- One of three equal fingers of an air gripper that lifts raw blanks of up to 10 kg by a round boss of 50 mm.
- Measured from the gripper's axis outward, and up from the jaw's top face:
  - the jaw is 18 wide, ends at 52 at half stroke, and stands 4 above the gripper's body;
  - it has M5 threads at 34 and 46;
  - it travels 5 either way from half stroke, where the boss should be gripped.
- Grip force 600 N a jaw. It must not turn the finger on its jaw.
- Nothing may stand higher than 20 above the jaw, because of the machine's fixture.
- Scale, chips and coolant; the gripping face wears, and the user replaces fingers himself.
- Three per robot, so 6,000 a year.

Raw blanks with scale wear a gripping face, so the finger is C45 steel. It is a short block, 28 × 22 × 19 mm, milled from bar and blackened.

The nose lies 25 mm from the axis at half stroke, which is the boss's radius. That leaves 5 mm to open and 5 mm in reserve for wear and undersize bosses. The nose tapers from 22 to 8 mm.

A slot 18.25 mm wide and 2 mm deep straddles the 18 mm jaw. Its two lips stop the finger from turning, and 2 mm remain between them and the gripper's body.

Two M5 screws clamp it. At about 9 kN each and a friction of 0.15 they hold 2.7 kN, against 600 N of grip, so the screws see no shear. Their heads are sunk in counterbores 8 mm deep, clear of the blank. Between the front counterbore and the nose 4 mm of steel remain.

The finger stands 17 mm above the jaw, inside the 20 mm allowed.

CAD program (OpenSCAD, mm):

```openscad
// Large finger, at half stroke. x runs outward from the gripper's axis; z runs up from the gripper's mounting face, so the jaw's top face lies at z = 80.

$fn = 96;
eps = 0.01;

CLEARANCE = 5.5;  // M5
COUNTERBORE = 10;

gripper_d = 104;
gripper_high = 76;
jaw = 18;
JAW_PROUD = 4;
FINGER_LIP = 2;
FINGER_PLAY = 0.25;  // a finger's slot is this much wider than its jaw

width = 22;
high = 17;
corner_r = 2;
grip = 9;  // from the joint face to the screws' heads
bolts = [for (back = [6, 18]) gripper_d / 2 - back];

nose = gripper_d / 2 - 27;
heel = gripper_d / 2 + 1;
foot = gripper_high + JAW_PROUD;
slot = jaw + FINGER_PLAY;

module outline() {
    half = [[heel, width / 2], [nose + 5, width / 2], [nose, 4]];
    offset(r = corner_r)
        offset(delta = -corner_r)
            polygon([each half, for (k = [2:-1:0]) [half[k].x, -half[k].y]]);
}

// A screw's clearance hole and the counterbore for its head, from the joint face up.
module bolt_hole() {
    translate([0, 0, -0.5])
        cylinder(d = CLEARANCE, h = grip + 0.5 + eps);
    translate([0, 0, grip])
        cylinder(d = COUNTERBORE, h = high - grip + eps);
}

difference() {
    translate([0, 0, foot - FINGER_LIP])
        linear_extrude(high + FINGER_LIP)
            outline();

    for (x = bolts)
        translate([x, 0, foot])
            bolt_hole();

    // the jaw's slot
    translate([nose - 8, -slot / 2, foot - FINGER_LIP - eps])
        cube([heel - nose + 16, slot, FINGER_LIP + eps]);
}
```
